Two solar panels stand out from the sides of a small robot, each on a light foam arm. Between arm and panel goes this part, which widens the seat and hides the panel's leads.

Datum: middle of the arm's tip, x outward from the robot, y along it, mm.

1. Arm tip: 22 in x, 25 in y, edges rounded 3, square to this part.
2. Panel: 50 × 50, flat, glued on top with its middle at x 8. Its solder points are under its middle.
3. Two leads of 1.6 leave under the panel toward the robot's front. Two of 1.4 drop to the arm just ahead of its tip.
4. The same piece must serve left and right; the left one is turned by half a turn.
5. Load: 5 N along y at the panel's outer edge.
6. Weight as low as possible.
7. Two a year.

Low weight and a small load point to polystyrene foam, glued to foam. The pad is routed from both faces, 32 × 40 × 8 mm.

The push acts at the panel's outer edge, 33 mm from the pad's middle, and twists the joint with 5 × 33 = 165 N mm. A housing 3 mm deep holds the arm's tip by form, so that glue alone does not take the twist. It has 0.1 mm a side for glue.

On top, a channel 8 mm wide and 3 mm deep runs the full length under the panel's middle. The leads lie in it below the panel. Between channel and housing, 2 mm of foam remains.

A 5 mm hole drops from the channel 16 mm from the middle, just clear of the arm. There is one at each end, so the piece works on either side of the robot.

The model, in FreeCAD:

```python
"""Pad."""

import FreeCAD as App
import Part
from FreeCAD import Vector

PLAY = 0.1  # a side, for the glue in a housing
LEAD_IN = 0.4
ARM_W = 22
ARM_D = 25
ARM_EDGE = 3
TIP_IN = 3
PAD_W = 32
PAD_D = 40
PAD_T = 8
PAD_R = 1.5
CHANNEL_W = 8  # for the panel's leads
CHANNEL_DEPTH = 3
DROP_D = 5  # where the sense leads drop to the arm
DROP_X = 7
DROP_Y = 16
PANEL_OUT = 8  # its middle outside the pad's
SIDES = (-1, 1)


def rounded_box(width, depth, height, radius):
    """A box centred on the z axis, standing on z = 0, with its upright edges rounded."""
    box = Part.makeBox(width, depth, height, Vector(-width / 2, -depth / 2, 0))
    return box.makeFillet(radius, [e for e in box.Edges if e.BoundBox.ZLength > height / 2])


def mouth(shape, end):
    """The edges round the openings in a piece's top face (-1) or bottom face (0)."""
    face = sorted(shape.Faces, key=lambda f: f.CenterOfMass.z)[end]
    outer = face.OuterWire
    return [e for wire in face.Wires if not wire.isSame(outer) for e in wire.Edges]


def make_pad():
    pad = rounded_box(PAD_W, PAD_D, PAD_T, PAD_R)
    # the arm's housing
    pad = pad.cut(rounded_box(ARM_W + 2 * PLAY, ARM_D + 2 * PLAY, TIP_IN, ARM_EDGE + PLAY))
    pad = pad.makeChamfer(LEAD_IN, mouth(pad, 0))
    channel = Part.makeBox(
        CHANNEL_W, PAD_D, CHANNEL_DEPTH,
        Vector(PANEL_OUT - CHANNEL_W / 2, -PAD_D / 2, PAD_T - CHANNEL_DEPTH),
    )
    pad = pad.cut(channel)
    for side in SIDES:  # one at each end, so that the pad serves either side
        pad = pad.cut(Part.makeCylinder(DROP_D / 2, PAD_T, Vector(DROP_X, side * DROP_Y, 0)))
    return pad


result = make_pad()
Part.show(result)
```
